In the last stage of a robot's wrist drive, a shaft takes torque from one wheel and passes it to the next. It runs in oil in two roller bearings of 25 x 52 x 15 mm. The inner face of the first is the datum, and the second starts at 73 mm. The driven wheel has 49 teeth of module 4 with a 25 degree pressure angle and a shift of -0.2, lies from 4 to 44 mm, and runs at a centre distance of 130 mm. The driving wheel lies from 46 to 70 mm and has a 44 mm bore with a 12 mm keyway; its web is solid out to 90 mm. The shaft carries 450 N m rated and 910 N m at peak, in both directions. Yearly need: 1,500.

The centre distance fixes 16 teeth, since 2 x 130 / 4 - 49 = 16. A shift of +0.2 answers the wheel's and thickens the small pinion's roots. The teeth are cut on the shaft itself and run from 2 to 46 mm, 2 mm past the wheel at either end.

Their roots are 55.6 mm across, above the 44 mm wheel seat, so the hob runs out freely and the wheel stops against the teeth. A key alone would be crushed at peak torque. The seat is therefore 0.08 mm over the bore: about 140 MPa of pressure at a friction of 0.12 holds some 1,100 N m beside the keyway, and the key is a safeguard.

16MnCr5 is turned, keyed, hobbed and case-hardened for hard flanks over a tough core. Seats and flanks are then ground. The 25 mm journals end 1 mm inside the bearings' outer faces.

The part in build123d (millimetres):

```python
"""Pinion shaft 5B."""

import math
from collections import namedtuple
from build123d import *

Holes = namedtuple("Holes", "out spots level d depth thread sink_d sink reamed", defaults=(0, 0, 0, False))
Seat = namedtuple("Seat", "out at floor d depth")
Facing = namedtuple("Facing", "out level box")
LeadIn = namedtuple("LeadIn", "out at level d")
Slot = namedtuple("Slot", "out ends level width depth")
Rim = namedtuple("Rim", "out level circles grow", defaults=(0,))  # a face's outer edge, broken for the hand and the paint
Keyway = namedtuple("Keyway", "shaft_d width height length middle")
Slanted = namedtuple("Slanted", "place holes")
Gear = namedtuple("Gear", "module teeth shift start end backlash")
Bearing = namedtuple("Bearing", "bore d width")


def polar(r, angle, about=(0, 0)):
    return about[0] + r * math.cos(math.radians(angle)), about[1] + r * math.sin(math.radians(angle))


def rectangle(u0, v0, u1, v1, r=0):
    return [(u0, v0, r), (u1, v0, r), (u1, v1, r), (u0, v1, r)]


def steps(start, *lands):
    """The (r, z) line of a stepped shaft or bore: each land is (diameter, where it ends)."""
    line = []
    for d, end in lands:
        line += [(d / 2, start), (d / 2, end)]
        start = end
    return line


STOCK = 3
LIGHT_PRESS = 0.02
FIRM_PRESS = 0.08
LEAD_IN, EDGE_BREAK, REAMER_STOP = 0.6, 0.5, 0.5
BACKLASH = 0.015
PRESSURE_ANGLE = 25
PLUG_THREAD = 13.16  # G 1/4
TAP_DRILL = {3: 2.5, 4: 3.3, 5: 4.2, 6: 5, 8: 6.8, 10: 8.5, 12: 10.2, PLUG_THREAD: 11.8, 14: 12.5, 16: 14, 30: 28}
SHAFT_BEARING = Bearing(25, 52, 15)
PINION_5B = Gear(4, 16, 0.2, 2, 46, BACKLASH)
WHEEL_5B = Gear(2.5, 80, -0.2, 46, 70, BACKLASH)
SHAFT_5_SPAN = 73
SHAFT_5B_KEY = Keyway(44, 12, 8, 22, 58.5)


def sign(out):
    return int(out[0] + "1")


def point(axis, at, level):
    u, v = at
    return Vector({"X": (level, u, v), "Y": (u, level, v), "Z": (u, v, level)}[axis[-1]])


def way(out):
    return point(out, (0, 0), sign(out))


def on(out, at=(0, 0), level=0):
    """The place on a face, with z along its outward normal and x along u."""
    return Plane(point(out, at, level), point(out, (1, 0), 0), way(out)).location


def rounded(corners):
    """The circles (u, v, r) that round a counter-clockwise polygon's corners; hollow ones have r below zero."""
    circles = []
    for before, (u, v, r), after in zip(corners[-1:] + corners, corners, corners[1:] + corners):
        a, b = Vector(before[0] - u, before[1] - v).normalized(), Vector(after[0] - u, after[1] - v).normalized()
        centre = Vector(u, v) + ((a + b) * (r / abs(a.cross(b).Z)) if r else Vector())
        circles.append((centre.X, centre.Y, math.copysign(r, b.cross(a).Z)))
    return circles


def belt(circles, axis="Z", level=0, grow=0):
    """Lines and arcs laid like a belt, counter-clockwise, round the circles."""
    circles = [(u, v, r + grow) for u, v, r in circles]
    if len(circles) == 1:
        return [Edge.make_circle(circles[0][2], Plane(on("+" + axis, circles[0][:2], level)))]
    pairs = list(zip(circles, circles[1:] + circles))
    normals = [math.degrees(math.atan2(b[1] - a[1], b[0] - a[0]) - math.acos((a[2] - b[2]) / math.dist(a[:2], b[:2]))) for a, b in pairs]
    rim = lambda circle, angle: point(axis, polar(circle[2], angle, circle), level)
    edges = []
    for (a, b), arrives, leaves in zip(pairs, normals[-1:] + normals, normals):
        if a[2]:
            sweep = (leaves - arrives) % math.copysign(360, a[2])
            edges.append(Edge.make_three_point_arc(rim(a, arrives), rim(a, arrives + sweep / 2), rim(a, leaves)))
        edges.append(Edge.make_line(rim(a, leaves), rim(b, leaves)))
    return edges


def outline(circles, axis="Z", level=0, grow=0):
    return Wire(belt(circles, axis, level, grow))


def wall_between(low, high):
    """A plane between parallel lines, a cone between like arcs on one axis, else a ruled face."""
    parallel = all((low % t - high % t).length < 1e-7 for t in (0, 1))
    if parallel and low.geom_type == GeomType.LINE:
        return Face(Wire.make_polygon([low @ 0, low @ 1, high @ 1, high @ 0]))
    if parallel and (high.arc_center - low.arc_center).cross(low.normal()).length < 1e-6:
        about = Axis(low.arc_center, (low @ 0 - low.arc_center).cross(low % 0))
        return Face.revolve(Edge.make_line(low @ 0, high @ 0), min(math.degrees(low.length / low.radius), 360), about)
    return Face.make_surface_from_curves(low, high)


def edges_at(shape, axis, level):
    return [e for e in shape.edges() if all(abs((e @ t).dot(way("+" + axis)) - level) < 1e-3 for t in (0, 0.4, 1))]


def lofted(axis, rows):
    """A ruled body through rows (level, circles, grow, radius of the edge there)."""
    belts = [belt(circles, axis, level, grow) for level, circles, grow, _ in rows]
    walls = [wall_between(*pair) for low, high in zip(belts, belts[1:]) for pair in zip(low, high)]
    body = Solid(Shell([Face(Wire(belts[0])), *walls, Face(Wire(belts[-1]))]))
    for level, _, _, radius in rows:
        if radius:
            body = body.fillet(radius, edges_at(body, axis, level))
    return body


def prism(circles, axis, start, end, grow=0):
    return Solid.extrude(Face(outline(circles, axis, start, grow)), point(axis, (0, 0), end - start))


def rod(d, start, end, axis="Z", at=(0, 0)):
    return Solid.make_cylinder(d / 2, abs(end - start), Plane(on("+" + axis[-1], at, min(start, end))))


def revolved(corners, axis="Z", at=(0, 0)):
    """A body of revolution from its half section (r, level, corner radius)."""
    section = Face(outline(rounded([(*c, 0)[:3] for c in corners]), "Y"))
    return Solid.revolve(section, 360, Axis.Z).transform_shape(Plane(on("+" + axis, at)).reverse_transform)


def chamfered(outer, inner=None, lead_in=LEAD_IN):
    """The closed half section of a turned piece, with a lead-in on every square outside corner."""
    line = outer + (inner or [(0, outer[0][1]), (0, outer[-1][1])])[::-1]
    section = []
    for before, here, after in zip(line[-1:] + line, line, line[1:] + line):
        a, b = Vector(*before[:2]) - Vector(*here[:2]), Vector(*after[:2]) - Vector(*here[:2])
        if here[0] and b.cross(a).Z > 0 and abs(a.dot(b)) < 1e-6 and min(a.length, b.length) > 2 * lead_in:
            section += [(here[0] + side.X * lead_in, here[1] + side.Y * lead_in) for side in (a.normalized(), b.normalized())]
        else:
            section.append(here)
    return section


def turn(outer, inner=None, lead_in=LEAD_IN):
    with BuildSketch(Plane.XZ) as section:
        Polygon(*chamfered(outer, inner, lead_in), align=None)
    revolve(section.sketch, Axis.Z)


def cut(*bodies):
    add(list(bodies), mode=Mode.SUBTRACT)


def drill_d(holes):
    return TAP_DRILL[holes.d] if holes.thread else round(holes.d) - (0.5 if holes.d > 13 else 0.2) if holes.reamed else holes.d


def hole_section(holes):
    r, sized = drill_d(holes) / 2, holes.depth - REAMER_STOP if holes.reamed else holes.thread
    line = [(0, -holes.depth - (0.6 * r if r <= 12.5 else 0)), (r, -holes.depth)]
    if sized:
        line += [(r, -sized), (holes.d / 2, -sized)][sized == holes.depth:]
    if holes.sink:
        return [*line, (holes.d / 2, 0), (holes.sink_d / 2, 0), (holes.sink_d / 2, holes.sink), (0, holes.sink)]
    return [*line, (holes.d / 2, 1), (0, 1)]


def cutters(feature):
    """What a machined feature takes away."""
    if isinstance(feature, Holes):
        hole = revolved(hole_section(feature))
        return [on(feature.out, at, feature.level) * hole for at in feature.spots]
    if isinstance(feature, Slanted):
        return [feature.place * hole for hole in cutters(feature.holes)]
    if isinstance(feature, Seat):
        return [rod(feature.d, feature.floor, feature.floor + sign(feature.out) * feature.depth, feature.out, feature.at)]
    if isinstance(feature, LeadIn):
        return [on(feature.out, feature.at, feature.level) * revolved([(0, -2), (feature.d / 2 - 1, -2), (feature.d / 2 + 1.5, 0.5), (0, 0.5)])]
    if isinstance(feature, Facing):
        return [prism(rectangle(*feature.box), feature.out[1], feature.level, feature.level + sign(feature.out) * 2 * STOCK)]
    if isinstance(feature, Rim):
        rows = [(feature.level + sign(feature.out) * up, feature.circles, feature.grow - EDGE_BREAK - up, 0) for up in (-2, 1)]
        return [prism(feature.circles, feature.out[1], rows[0][0], rows[1][0], feature.grow + 2) - lofted(feature.out[1], rows)]
    if isinstance(feature, Slot):
        return [prism([(*at, feature.width / 2) for at in feature.ends], feature.out[1], feature.level - sign(feature.out) * feature.depth, feature.level + sign(feature.out))]
    ends = [(0, feature.middle + side * (feature.length - feature.width) / 2, feature.width / 2) for side in (-1, 1)]
    return [prism(ends, "X", key_floor(feature), key_floor(feature) + feature.height)]


def machine(*features):
    cut(*(cutter for feature in features for cutter in cutters(feature)))


def key_floor(key):
    return key.shaft_d / 2 - {5: 3, 6: 3.5, 7: 4, 8: 5, 14: 9}[key.height]


def tip_d(gear):
    return gear.module * (gear.teeth + 2 + 2 * gear.shift)


def cut_teeth(gear):
    """Involute gaps round a blank; a tooth stands on +x."""
    pitch_r, pressure = gear.module * gear.teeth / 2, math.radians(PRESSURE_ANGLE)
    base_r, root_r, top_r = pitch_r * math.cos(pressure), tip_d(gear) / 2 - 2.25 * gear.module, tip_d(gear) / 2 + 0.1 * gear.module
    involute = lambda r: math.tan(math.acos(min(base_r / r, 1))) - math.acos(min(base_r / r, 1))
    tooth = gear.module * (math.pi / 2 + 2 * gear.shift * math.tan(pressure)) - gear.backlash
    half = lambda r: math.degrees(tooth / 2 / pitch_r + involute(pitch_r) - involute(r))
    step, foot_r = 360 / gear.teeth, max(base_r, root_r)
    radii = [foot_r + (top_r - foot_r) * share for share in (0, 0.1, 0.3, 0.6, 1)]
    with BuildSketch() as gap:
        with BuildLine():
            for angle in (half, lambda r: step - half(r)):
                Spline([polar(r, angle(r)) for r in radii])
                if foot_r > root_r:
                    Line(polar(root_r, angle(foot_r)), polar(foot_r, angle(foot_r)))
            Line(polar(root_r, half(foot_r)), polar(root_r, step - half(foot_r)))
            ThreePointArc(polar(top_r, half(top_r)), polar(top_r, step / 2), polar(top_r, step - half(top_r)))
        make_face()
    one = Solid.extrude(gap.sketch.face(), (0, 0, gear.end - gear.start))
    cut(*(Pos(0, 0, gear.start) * Rot(0, 0, k * step) * one for k in range(gear.teeth)))


JOURNAL = SHAFT_BEARING.bore + LIGHT_PRESS / 2


def between_bearings(span, *lands):
    return steps(1 - SHAFT_BEARING.width, (JOURNAL, 0), *lands, (JOURNAL, span + SHAFT_BEARING.width - 1))


def rim(gear):
    return tip_d(gear), gear.end


SHAFT_5B_BLANK = between_bearings(SHAFT_5_SPAN, (30, PINION_5B.start), rim(PINION_5B), (SHAFT_5B_KEY.shaft_d + FIRM_PRESS, WHEEL_5B.end + 1), (32, SHAFT_5_SPAN))


def toothed(outer, inner, gear, *features):
    with BuildPart() as piece:
        turn(outer, inner)
        cut_teeth(gear)
        if features:
            machine(*features)
    return piece.part


result = toothed(SHAFT_5B_BLANK, None, PINION_5B, SHAFT_5B_KEY)
```
